Each of three doors on a switchboard's front turns on two 5 mm pins, which need a bearing above and below the door that can't be seen from outside; that makes 6000 a year. Measured from the front face, the edge of the door's row and a post's M6 thread: the thread is 19 mm deep and 19.05 mm beyond the edge, with a 5.2 mm hole in the post 9.5 mm further out; the pin's axis is 8.7 mm deep and 24.25 mm to the side, left or right depending on the place. A strip covers the space, leaving 2.5 to 35.6 mm beyond the edge and 1.5 to 19 mm of depth, and its own screw, in an 8 mm sleeve, passes 19.05 mm to the pin's side of the thread. The heaviest door is taken as 5 kg, so the lower pin presses with 49 N. Its middle hangs 272 mm to the side of the pins, whose bearings are 389 mm apart, so it also thrusts the lower pin outward, and pulls the upper one inward, with 49 x 272 / 389 = 34 N. The room is dry.

Upper and lower places, left and right doors would call for two mirrored brackets. With an eye at each end, 24.25 mm from the middle, one bracket serves all six.

It is an angle of 2 mm DC01, 60.5 mm wide. The foot lies on the post and the ear reaches forward to the pin, and the whole stays within the strip's hollow, from 2.9 to 35.5 mm beyond the row's edge. If only 12 mm of the ear's width carries the door, 49 N x 8.3 mm / 8 mm³ gives 51 MPa.

One screw alone would let the bracket turn, because the door hangs to one side of it. A 5 mm peg, half-sheared 1.2 mm out of the foot, enters the post and takes 49 x 24.25 / 9.5 = 125 N from the lower pin's downward press. The sideways thrust, 15.15 mm from the screw, turns the bracket the same way and adds 34 x 15.15 / 9.5 = 54 N. The 179 N in all put 30 MPa on the peg's 5 x 1.2 mm side, which it bears easily. Two 9 mm holes let the strip's sleeved screw through on either hand.

At 6000 a year a die pays: it pierces, forms the peg and blanks; a brake makes the bend. The 5.3 mm eyes and the peg stay free of powder, which would fill their clearance: the peg has only 0.2 mm in its hole, and the post's own coat takes most of that.

CAD program (CadQuery, mm):

```python
"""Hinge bracket. Screwed to a post behind a strip, and kept square by its peg; with an eye at each end it serves both hands."""

import cadquery as cq

PITCH = 38.1
SKIN_T = 1.5
COVER_HOLE = 9
POST_STEP = 19
COVER_SCREW_X = 11 * PITCH
RAIL_SCREW_X = 10.5 * PITCH
COVER_W, SEAM = 863.6, 2
M6_CLEAR = 6.6
HINGE_X, HINGE_Y, HINGE_D = COVER_W / 2 - 7.5, 8.7, 5
HINGE_T, HINGE_EAR, HINGE_NOSE, HINGE_FOOT = 2, SEAM / 2 + SKIN_T + 0.4, 5.2, 35.5
PEG_D = 5
PEG_H = 1.2
PEG_STEP = 9.5


def both(size, about=0):
    return about - size, about + size


formed = True

reach, screw = HINGE_X - RAIL_SCREW_X, -PITCH / 2
nose = HINGE_Y - HINGE_NOSE
inner_y, inner_z = POST_STEP - HINGE_T, -HINGE_EAR - HINGE_T
ear = cq.Workplane("XY", origin=(0, 0, -HINGE_EAR))
foot = cq.Workplane("XZ", origin=(0, inner_y, 0))
post = cq.Workplane("XZ", origin=(0, POST_STEP, 0))

part = (
    cq.Workplane("YZ")
    .polyline([
        (POST_STEP, -HINGE_FOOT),
        (POST_STEP, -HINGE_EAR),
        (nose, -HINGE_EAR),
        (nose, inner_z),
        (inner_y, inner_z),
        (inner_y, -HINGE_FOOT),
    ])
    .close()
    .extrude(reach + 6, both=True)
)
part = part.edges(cq.selectors.NearestToPointSelector((0, inner_y, inner_z))).fillet(HINGE_T)
part = part.edges("|X and >Y and >Z").fillet(2 * HINGE_T)

part = (
    part.copyWorkplane(ear)
    .pushPoints([(x, HINGE_Y) for x in both(reach)])
    .hole(HINGE_D + 0.3)
    .copyWorkplane(foot)
    .pushPoints([(0, screw)])
    .hole(M6_CLEAR)
    .copyWorkplane(foot)
    .pushPoints([(x, screw) for x in both(COVER_SCREW_X - RAIL_SCREW_X)])
    .hole(COVER_HOLE)
)

if formed:
    peg = [(0, screw - PEG_STEP)]
    part = (
        part.copyWorkplane(post)
        .pushPoints(peg)
        .circle(PEG_D / 2)
        .extrude(-PEG_H)
        .copyWorkplane(foot)
        .pushPoints(peg)
        .circle(PEG_D / 2)
        .cutBlind(-PEG_H)
    )

result = part
```
